This hub joins the output of a strain wave gear to the tilting head of a stratospheric gimbal, turns in a stainless crossed roller bearing of 50 x 61 x 5, and passes 64 N m and 0.83 kN at temperatures down to -70 °C. From the head's face toward the gear, a lip seal for a 54 mm shaft runs at 0.8 to 3.3 mm, the bearing lies at 5 to 10 and is clamped from the gear's side by a ring with four M2.5 screws on 43 mm, and the gear's 32 mm boss sits at 12.5 with eight M4 screws on 24 mm and two 3 mm pins on 26 mm. The head has a 22 mm bore, eight M4 screws on 41 mm and one 3 mm pin; a 15 mm cable tube with a 17 mm collar, 1.5 mm thick, is pressed in from there; 20 a year.

At -70 °C an aluminium hub would shrink 0.06 mm away from the bearing's 50 mm bore and leave the head loose. Titanium keeps the fit. It is turned from bar in two chuckings and drilled from both sides.

A flange 5 mm thick and 54 mm across does two jobs: its end is the bearing's shoulder, and its rim is the seal's running surface. The bearing seat ends 0.2 mm short of the ring, so the clamp presses on the bearing and not on the hub.

The gear's screws sit close to the axis, so they work hardest: 64 / (8 × 0.012) = 667 N each at peak, with the two pins to back them. On the head's side it is 390 N.

The head's M4 threads go right through, 9.8 mm. A 3 mm pilot centres the head, and a recess sinks the tube's collar level with the head's face.

CAD program (CadQuery, mm):

```python
"""Drive hub. z = 0 is the mounting face of the gear's circular spline; the head's face lies at z = -20.5, and +z points from it toward the gear."""

import math
import cadquery as cq

UP, DOWN = 1, -1
PITCH = {2.5: 0.45, 4: 0.7}
FIT = 0.02
EDGE = 0.3  # lead-in chamfer
CLAMP_GAP = 0.2  # a clamp ring bears on the bearing only
PRESS = -0.02


def polar(r, angle):
    return (r * math.cos(math.radians(angle)), r * math.sin(math.radians(angle)))


def circle(d, count, start=0):
    return [polar(d / 2, start + k * 360 / count) for k in range(count)]


def at(points, z):
    return [(x, y, z) for x, y in points]


ARM_LEAN = 15
FLEX_FACE, BOSS_R = -8, 16
FLEX_SCREWS, FLEX_DOWELS = circle(24, 8), circle(26, 2, 22.5)
GEAR_BORE_R = 7.5
FLEX_DOWEL_GRIP = 6.1
TUBE_COLLAR_R = 8.5
TUBE_COLLAR_TOP = -19
ARM_WAY = 90 - ARM_LEAN
EL_BEARING_R, EL_BEARING_Z, EL_SHOULDER_R = 25, (-15.5, -10.5), 27  # crossed roller 50 x 61 x 5
EL_HUB_FACE, EL_PILOT_R, EL_PILOT_H = -20.5, 11, 3
EL_INNER_SCREWS = circle(43, 4, -ARM_WAY)
HEAD_SCREW_D = 41
HEAD_SCREWS, HEAD_DOWEL = circle(HEAD_SCREW_D, 8, 22.5 - ARM_WAY), [polar(HEAD_SCREW_D / 2, 45 - ARM_WAY)]
CLAMP_FACE = EL_BEARING_Z[1] - CLAMP_GAP
# corners (r, z), some with a chamfer
DRIVE_HUB_SECTION = [(TUBE_COLLAR_R + 0.5, EL_HUB_FACE - EL_PILOT_H, EDGE), (EL_PILOT_R - FIT, EL_HUB_FACE - EL_PILOT_H, EDGE), (EL_PILOT_R - FIT, EL_HUB_FACE),
                     (EL_SHOULDER_R, EL_HUB_FACE, 0.5), (EL_SHOULDER_R, EL_BEARING_Z[0]),
                     (EL_BEARING_R, EL_BEARING_Z[0]), (EL_BEARING_R, CLAMP_FACE, EDGE), (BOSS_R - FIT, CLAMP_FACE),
                     (BOSS_R - FIT, FLEX_FACE, EDGE), (GEAR_BORE_R, FLEX_FACE),
                     (GEAR_BORE_R, TUBE_COLLAR_TOP, EDGE), (TUBE_COLLAR_R + 0.5, TUBE_COLLAR_TOP)]


def chamfered(section):
    """The corners of a section, with each chamfer as two of them."""
    points = []
    for k, (r, z, *size) in enumerate(section):
        for other in (section[k - 1], section[(k + 1) % len(section)]) if size else ():
            share = size[0] / math.dist((r, z), other[:2])
            points.append((r + (other[0] - r) * share, z + (other[1] - z) * share))
        if not size:
            points.append((r, z))
    return points


def revolved(points):
    return cq.Workplane("XZ").polyline(points).close().revolve(360, (0, 0), (0, 1))


def hole_shape(kind, d, depth, into=DOWN, through=False):
    """A "ream" or "tap" hole from its mouth at the origin along `into`."""
    r, past = d / 2, 0.01
    if kind == "ream":
        core, drilled = round(d - 0.2, 1) / 2, depth + 0.7
        wall = [(r + EDGE + past, -past), (r, EDGE)]
    else:
        core, drilled = round(d - PITCH[d], 1 if d > 3 else 2) / 2, depth + 2 * PITCH[d]
        wall = [(r, -past)]
    if through:
        wall += [(r, depth + past), (0, depth + past)]
    else:
        wall += [(r, depth), (core, depth), (core, drilled), (0, drilled + 0.6 * core)]
    return revolved([(x, into * z) for x, z in [(0, -past), *wall]])


DRIVE_HUB_HOLES = [(hole_shape("tap", 4, 7.1), at(FLEX_SCREWS, FLEX_FACE)),
                   (hole_shape("ream", 3 + PRESS, FLEX_DOWEL_GRIP), at(FLEX_DOWELS, FLEX_FACE)),
                   (hole_shape("tap", 2.5, 6.2), at(EL_INNER_SCREWS, CLAMP_FACE)),
                   (hole_shape("tap", 4, CLAMP_FACE - EL_HUB_FACE, UP, True), at(HEAD_SCREWS, EL_HUB_FACE)),
                   (hole_shape("ream", 3 + PRESS, 5.5, UP), at(HEAD_DOWEL, EL_HUB_FACE))]

result = revolved(chamfered(DRIVE_HUB_SECTION))
for shape, mouths in DRIVE_HUB_HOLES:
    for mouth in mouths:
        result = result.cut(shape.translate(mouth))
```
